The handle of a circuit breaker is carried by a U-shaped steel yoke that rocks about 33° on two short pivots, one at each side. Please design that pivot, for 200,000 a year.

Measure inward from the inner face of the frame's leg. The leg is 1.2 mm thick, of mild steel, and its hole can be sized to suit. The yoke's leg lies from 0.15 to 1.35 mm and rests on the pivot with an open half-round notch, 4.1 mm across. A main spring sweeps past with its outside at 1.9 mm, and the toggle's knee crosses the pivot line further in, so the two pivots cannot be joined by a through pin. Outside the frame's leg the case leaves 1 mm.

Springs pull the yoke onto each pivot with an estimated 101 N at worst, still to be tested. Life is 5,000 operations.

With no through pin allowed, each pivot has to stand on its own in a leg only 1.2 mm thick. It is a shouldered stud, riveted from outside.

The 4 mm journal is 1.35 mm long, so it ends flush with the yoke's leg. It supports that leg over its whole thickness and leaves 0.55 mm to the passing spring; a retaining head would take up that gap. None is needed, because the yoke stands between the frame's two legs and cannot slide off.

The 3 mm tail leaves a shoulder 0.5 mm wide, which seats on the leg and keeps the stud square while the tail is riveted. The rivet head is 4.4 mm across and 0.8 mm thick, inside the 1 mm available.

The load acts 0.75 mm from the frame: 101 × 0.75 = 76 N·mm, or about 29 MPa in the 3 mm tail.

The stud is cold-headed from steel wire and zinc-plated; the tail has to stay ductile for riveting.

The part in FreeCAD (millimetres):

```python
"""Yoke stud, as riveted. z runs outward from the journal's free end; the inner face of the frame's leg is at z = 1.35."""

import FreeCAD as App
import Part
from FreeCAD import Vector

T = 1.2  # thickness of the frame's leg, and of the yoke's
PIN = 3
STOUT_PIN = 4
TAILS, HEAD_OVER, HEAD_T = {PIN: 2.2, STOUT_PIN: 3}, 1.4, 0.8  # tail diameter for each journal diameter; what the rivet head adds to the tail's diameter; the head's thickness
FRAME_IN = 11.85
YOKE_IN = 10.5


def tail_steps(d, t=T):
    return [(TAILS[d], t), (TAILS[d] + HEAD_OVER, HEAD_T)]


STUD_STEPS = [(STOUT_PIN, FRAME_IN - YOKE_IN), *tail_steps(STOUT_PIN)]  # flush with the yoke's leg, so that the main springs pass

z = 0
pieces = []
for d, length in STUD_STEPS:
    pieces.append(Part.makeCylinder(d / 2, length, Vector(0, 0, z)))
    z += length

result = pieces[0].multiFuse(pieces[1:]).removeSplitter()
Part.show(result)
```
